Wanted: the heated tool that seals cover tape onto one edge of a carrier tape. It is pulled down 6 mm while the tape stands still.

v runs outward from the seal's inner edge, heights from the sealing face, x along the tape from the tool's middle.

- Tape needs 0.3 to 0.5 s at up to 180 °C; the tool runs at up to 200 °C. The force is 24 N, on a narrow line.
- The tape advances 20 mm a stroke, and each spot is to be sealed twice.
- It holds a 6.5 × 40 mm cartridge heater, a 4.5 × 22 mm thermal fuse, which lies from x 0 to 22, and an M4 thermocouple, and needs an earth connection.
- It hangs from an insulating block, 24.7 × 6.94 mm with fully rounded ends, centred at v 5.8, underside at height 25. The block also locates it. Two M3 screws come down through the block at x ±9 and reach 3.9 mm below it. The plate above has holes for a key at x ±16, v 5.8.
- Room: a guard wall at v −0.7; two 6 mm rods at x ±8, v 14.5; guard ends at x −26 and 44.
- Wiped with alcohol when cold. 300 a year.

Heat must reach a thin line evenly, so the shoe is a small block of brass, which conducts well and mills easily. Nickel plating keeps bare brass off the tape.

- **Length.** 40 mm is two strokes of 20 mm, so each spot is sealed twice. It also equals the heater's length, which warms the whole rib.
- **Rib.** It is 0.5 mm wide: 24 / (40 × 0.5) = 1.2 MPa. After 1 mm it widens at 45° to carry heat down.
- **Heater.** Its bore lies 8 mm above the sealing face, with the fuse's bore 7 mm higher, so the fuse feels the heater directly.
- **Body.** From v 1.1 to 10.5 it stands 1.8 mm off the guard and 1 mm off the rods. Only the 4 mm high toe comes out to v 0.
- **Top.** A pocket 1 mm deep locates the insulator; two M3 threads in it hold the shoe. Two more M3 holes take the heater's set screw, at x −16, and the earth screw, at x 16. Both holes cross the fuse's bore: the set screw passes clear of the fuse's inner end, but the earth screw must end less than 8.75 mm below the top, or it presses on the fuse.
- The thermocouple enters from the back, between the rods.

The part in FreeCAD (millimetres):

```python
"""Sealing shoe."""

import FreeCAD as App
import Part
from FreeCAD import Vector

PITCH = {3: 0.5, 4: 0.7, 5: 0.8, 6: 1, 8: 1.25, 12: 1.75}
SHOE_L, SHOE_V, SHOE_H, SHOE_SCREWS, RIB_W = 40, 10.5, 26, (-9, 9), 0.5
SHOE_SETBACK, TOE_H = 1.1, 4  # the shoe's body stands back from its rib, clear of the guard
SHOE_AXIS_V = (SHOE_SETBACK + SHOE_V) / 2
RIB_H, RIB_SLOPE = 3, 2
HEATER_H = 8
FUSE_H = 15
PROBE_H = 21.5
HEATER_SCREW_X = 16
FUSE_D = 4.5
INSULATOR_L = 25
INSULATOR_W = 7
INSULATOR_SINK = 1
HEATER_D = 6.5  # rod diameter, made 0.02 to 0.06 under
UP = Vector(0, 0, 1)
RIGHT = Vector(1, 0, 0)
BACK = Vector(0, 1, 0)


def drill(shape, way, points, d, depth):
    """Holes sunk at the points, into the side that faces that way."""
    return shape.cut([Part.makeCylinder(d / 2, depth, Vector(*point), way * -1) for point in points])


def tap(shape, way, points, m, depth):
    """Blind threads, with the tap drill three pitches deeper."""
    shape = drill(shape, way, points, m, depth)
    return drill(shape, way, points, m - PITCH[m], depth + 3 * PITCH[m])


def insulator_seat(z):
    r = INSULATOR_W / 2
    x = INSULATOR_L / 2 - r
    front, back = SHOE_AXIS_V - r, SHOE_AXIS_V + r
    wire = Part.Wire([
        Part.LineSegment(Vector(-x, front, z), Vector(x, front, z)).toShape(),
        Part.Arc(Vector(x, front, z), Vector(x + r, SHOE_AXIS_V, z), Vector(x, back, z)).toShape(),
        Part.LineSegment(Vector(x, back, z), Vector(-x, back, z)).toShape(),
        Part.Arc(Vector(-x, back, z), Vector(-x - r, SHOE_AXIS_V, z), Vector(-x, front, z)).toShape(),
    ])
    return Part.Face(wire).extrude(Vector(0, 0, INSULATOR_SINK))


section = [(0, 0), (RIB_W, 0), (RIB_W, RIB_H - RIB_SLOPE), (RIB_W + RIB_SLOPE, RIB_H), (SHOE_V, RIB_H), (SHOE_V, SHOE_H), (SHOE_SETBACK, SHOE_H), (SHOE_SETBACK, TOE_H), (0, TOE_H)]
outline = Part.makePolygon([Vector(-SHOE_L / 2, y, z) for y, z in section + section[:1]])
part = Part.Face(outline).extrude(Vector(SHOE_L, 0, 0))
part = drill(part, RIGHT, [(SHOE_L / 2, SHOE_AXIS_V, HEATER_H)], HEATER_D, SHOE_L)
part = drill(part, RIGHT, [(SHOE_L / 2, SHOE_AXIS_V, FUSE_H)], FUSE_D, SHOE_L)
part = part.cut(insulator_seat(SHOE_H - INSULATOR_SINK))
part = tap(part, UP, [(x, SHOE_AXIS_V, SHOE_H - INSULATOR_SINK) for x in SHOE_SCREWS], 3, 4.8)
part = drill(part, UP, [(s * HEATER_SCREW_X, SHOE_AXIS_V, SHOE_H) for s in (-1, 1)], 3, SHOE_H - HEATER_H)  # the heater's set screw and the earth screw
part = tap(part, BACK, [(0, SHOE_V, PROBE_H)], 4, 5.6)

result = part
Part.show(result)
```
